A cutting tip is changed on site several times a week, often while still warm. This part clamps it into the torch.

- Datum: the underside of the tip's flange, heights upward.
- Tip: flange 19.5 across; below it a shank of 13.5 at most, which tapers further down.
- Torch: female thread M22 x 1.5 from -7.5 to 2. Its lower end face lies at -7.5 and must not be touched before the tip is tight.
- Torque: 20 N m, by an ordinary open spanner.
- The torch slides up through a holder with a bore of 28, and this part should end that travel.
- Tip at 200 °C, spatter from below.

The thread is inside the torch, so this nut has a male one: M22 x 1.5, 9.5 long, with its end face pushing the flange. A 14 mm bore lets the tip's shank through.

20 N m gives about 20 / (0.2 × 0.022) = 4.5 kN. The narrowest section is the run-out groove behind the thread, 19.75 outside: 152 mm², so 30 MPa. The flange's bearing ring sees about 36 MPa. Brass carries both, and it doesn't rust into a brass torch.

The hexagon starts 4 mm below the torch's end face, so the nut always tightens on the tip first. It is 25 across flats and 6 high, for an open spanner. Over corners it measures 28.9, more than the holder's 28 mm bore, so it stops the torch's upward travel.

Hexagon bar supplies the flats, and the rest is turned.

The part in CadQuery (millimetres):

```python
"""Tip nut. z points upward, and the underside of the tip's flange, the brief's datum, lies at z = -44.5."""

import math
import cadquery as cq

RELIEF_W = 2  # behind a thread
TIP_FLANGE_Z = -44.5
TIP_D = 13.5
TIP_NUT_Z, TIP_NUT_AF, TIP_NUT_HEAD, TIP_THREAD_D, TIP_PITCH = -62, 25, 6, 22, 1.5


def cos(angle):
    return math.cos(math.radians(angle))


def tan(angle):
    return math.tan(math.radians(angle))


def hexagon(af, low, high):
    """A hexagon with both ends chamfered at 30 degrees."""
    corner, drop = af / cos(30) + 0.2, (af / cos(30) + 0.2 - af + 0.4) / 2 * tan(30)
    turned = (
        cq.Workplane("XZ")
        .polyline([
            (0, low),
            (af / 2 - 0.2, low),
            (corner / 2, low + drop),
            (corner / 2, high - drop),
            (af / 2 - 0.2, high),
            (0, high),
        ])
        .close()
        .revolve(360, (0, 0, 0), (0, 1, 0))
    )
    return (
        cq.Workplane("XY", origin=(0, 0, low))
        .polygon(6, af / cos(30))
        .extrude(high - low)
        .intersect(turned)
    )


top = TIP_NUT_Z + TIP_NUT_HEAD

relief = (
    cq.Workplane("XY", origin=(0, 0, top))
    .circle(TIP_THREAD_D / 2 - 0.75 * TIP_PITCH)
    .extrude(RELIEF_W)
)

thread = (
    cq.Workplane("XY", origin=(0, 0, top + RELIEF_W))
    .circle(TIP_THREAD_D / 2)
    .extrude(TIP_FLANGE_Z - top - RELIEF_W)
    .faces(">Z").edges().chamfer(1)
)

bore = (
    cq.Workplane("XY", origin=(0, 0, TIP_NUT_Z))
    .circle((TIP_D + 0.5) / 2)
    .extrude(TIP_FLANGE_Z - TIP_NUT_Z)
)

nut = (
    hexagon(TIP_NUT_AF, TIP_NUT_Z, top)
    .union(relief)
    .union(thread)
    .cut(bore)
    .faces(">Z").edges(cq.selectors.RadiusNthSelector(0)).chamfer(0.4)
)

result = nut
```
